The coil former of a 350 VA transformer slides over a laminated tongue 38 mm wide with a 45 mm stack, between two windows 19 mm wide and 57 mm high, and carries 418 turns of 0.95 mm enamelled wire. Eight brass solder tags, 0.91 mm thick with 3 mm wide tails that are spread underneath, stand upright on its top, 39.5 mm from the coil's axis in the stack's direction: six on one side at 10 mm pitch, two on the other 15 mm either side of the middle. Wires rise to the tags 31.5 mm from the axis, a thermal cut-out 8 mm wide lies on the coil between the two tags with its leads upward, the winding may reach 120 °C, tags are soldered in place, and 3,000 are needed a year.

Soldering the tags in place rules out a thermoplastic, which would let them sink, so the bobbin is moulded in bakelite.

The bore is 45.8 x 38.4 mm and opens by 0.5 mm towards each end, so the laminations enter easily. Walls of about 2 mm, thinner at the ends and corners, keep the window for copper. The outer corners are rounded by 2 mm for the wire. At 56.5 mm high and 75 mm across the cheeks, it clears the windows by 0.5 mm in all in height and 0.5 mm a side in width.

Between the 2.4 mm cheeks there is 51.7 mm of winding height, about 50 turns a layer, so nine layers hold the coil.

The cheeks run past the stack to 86 mm overall, and the upper one carries a raised rail at each end for the tags. Notches under the rails take the spread tails, out of the wire's way. Slots let the wires rise, and a gap in one rail passes the cut-out's leads.

The part in FreeCAD (millimetres):

```python
"""Bobbin."""

import FreeCAD as App
import Part
from FreeCAD import Vector
import math

SIDES = (-1, 1)
DRAFT = 0.5
EI = 114
STACK = 45
TONGUE = EI / 3
WINDOW_H = EI / 2
BORE = (STACK + 0.8, TONGUE + 0.4)
FORMER, FORMER_R = (BORE[0] + 3.7, BORE[1] + 4), 2
BOBBIN_H, CHEEK, CHEEK_T = WINDOW_H - 0.5, (86, 75), 2.4
BUILD = 11
RAIL, RAIL_X, RAIL_Z, TAP_PITCH = (4, 62), 39.5, BOBBIN_H / 2 + 3, 10
TAP_SLOT = (1.1, 3.3)
TAP_GRIP = 3
TAP_NOTCH = (8, 5.2)
LEAD_X, LEAD_SLOT = 31.5, (11, 2.4)
PROTECTOR = (4, 8, 22)
PROTECTOR_X = -FORMER[0] / 2 - BUILD - PROTECTOR[0] / 2
TAP_SPOTS = [(RAIL_X, (k - 2.5) * TAP_PITCH) for k in range(6)] + [(-RAIL_X, s * 1.5 * TAP_PITCH) for s in SIDES]  # the six input taps, then 110 V and neutral


def drafted_block(length, width, height, z):
    """Block centred at height z, drafted from its middle towards both x ends."""
    sections = []
    for x in (-length / 2, 0, length / 2):
        inset = abs(x) * math.tan(math.radians(DRAFT))
        y, h = width / 2 - inset, height / 2 - inset
        sections.append(Part.makePolygon([
            Vector(x, -y, z - h), Vector(x, y, z - h),
            Vector(x, y, z + h), Vector(x, -y, z + h), Vector(x, -y, z - h)]))
    return Part.makeLoft(sections, True, True)


def rail_outline(x, z, radius):
    """Rounded outline of a rail; a larger corner radius moves all sides out."""
    cx, cy = RAIL[0] / 2 - 1, RAIL[1] / 2 - 1
    corners = [(cx, cy, 0), (-cx, cy, 90), (-cx, -cy, 180), (cx, -cy, 270)]
    arcs = [Part.makeCircle(radius, Vector(x + dx, dy, z), Vector(0, 0, 1), a, a + 90)
            for dx, dy, a in corners]
    edges = []
    for i, arc in enumerate(arcs):
        following = arcs[(i + 1) % 4]
        edges += [arc, Part.makeLine(arc.Vertexes[-1].Point, following.Vertexes[0].Point)]
    return Part.Wire(edges)


def bore_outline(z, grow):
    x, y = (BORE[0] + grow) / 2, (BORE[1] + grow) / 2
    return Part.makePolygon([Vector(-x, -y, z), Vector(x, -y, z), Vector(x, y, z),
                             Vector(-x, y, z), Vector(-x, -y, z)])


def centred_box(length, width, height, x, y, z):
    return Part.makeBox(length, width, height,
                        Vector(x - length / 2, y - width / 2, z - height / 2))


former = drafted_block(FORMER[0], FORMER[1], BOBBIN_H - CHEEK_T, 0)
former = former.makeFillet(FORMER_R, [
    e for e in former.Edges
    if abs(e.CenterOfMass.x) > BORE[0] / 2 and abs(e.CenterOfMass.z) < 1])

cheeks = [drafted_block(CHEEK[0], CHEEK[1], CHEEK_T, s * (BOBBIN_H - CHEEK_T) / 2) for s in SIDES]

rail_foot = BOBBIN_H / 2 - 0.5
rail_grow = (RAIL_Z - rail_foot) * math.tan(math.radians(DRAFT))
rails = [Part.makeLoft([rail_outline(s * RAIL_X, rail_foot, 1 + rail_grow),
                        rail_outline(s * RAIL_X, RAIL_Z, 1)], True, True) for s in SIDES]

bobbin = former.multiFuse(cheeks + rails).removeSplitter()

# the bore widens by 0.5 from the middle to each cheek's face, and runs on past it
bore = Part.makeLoft([bore_outline(-BOBBIN_H, 1), bore_outline(0, 0), bore_outline(BOBBIN_H, 1)], True, True)
bobbin = bobbin.cut(bore)

bobbin = bobbin.cut([centred_box(*TAP_SLOT, 12, x, y, RAIL_Z) for x, y in TAP_SPOTS])
# the staked tails lie in these, out of the wire's way
bobbin = bobbin.cut([centred_box(*TAP_NOTCH, CHEEK_T, x, y, RAIL_Z - TAP_GRIP - CHEEK_T / 2) for x, y in TAP_SPOTS])
bobbin = bobbin.cut([centred_box(*LEAD_SLOT, 12, math.copysign(LEAD_X, x), y, RAIL_Z) for x, y in TAP_SPOTS])
# notch for the cut-out's leads
bobbin = bobbin.cut(centred_box(3 * PROTECTOR[0], PROTECTOR[1], 12, PROTECTOR_X - PROTECTOR[0], 0, RAIL_Z))

result = bobbin.removeSplitter()
Part.show(result)
```
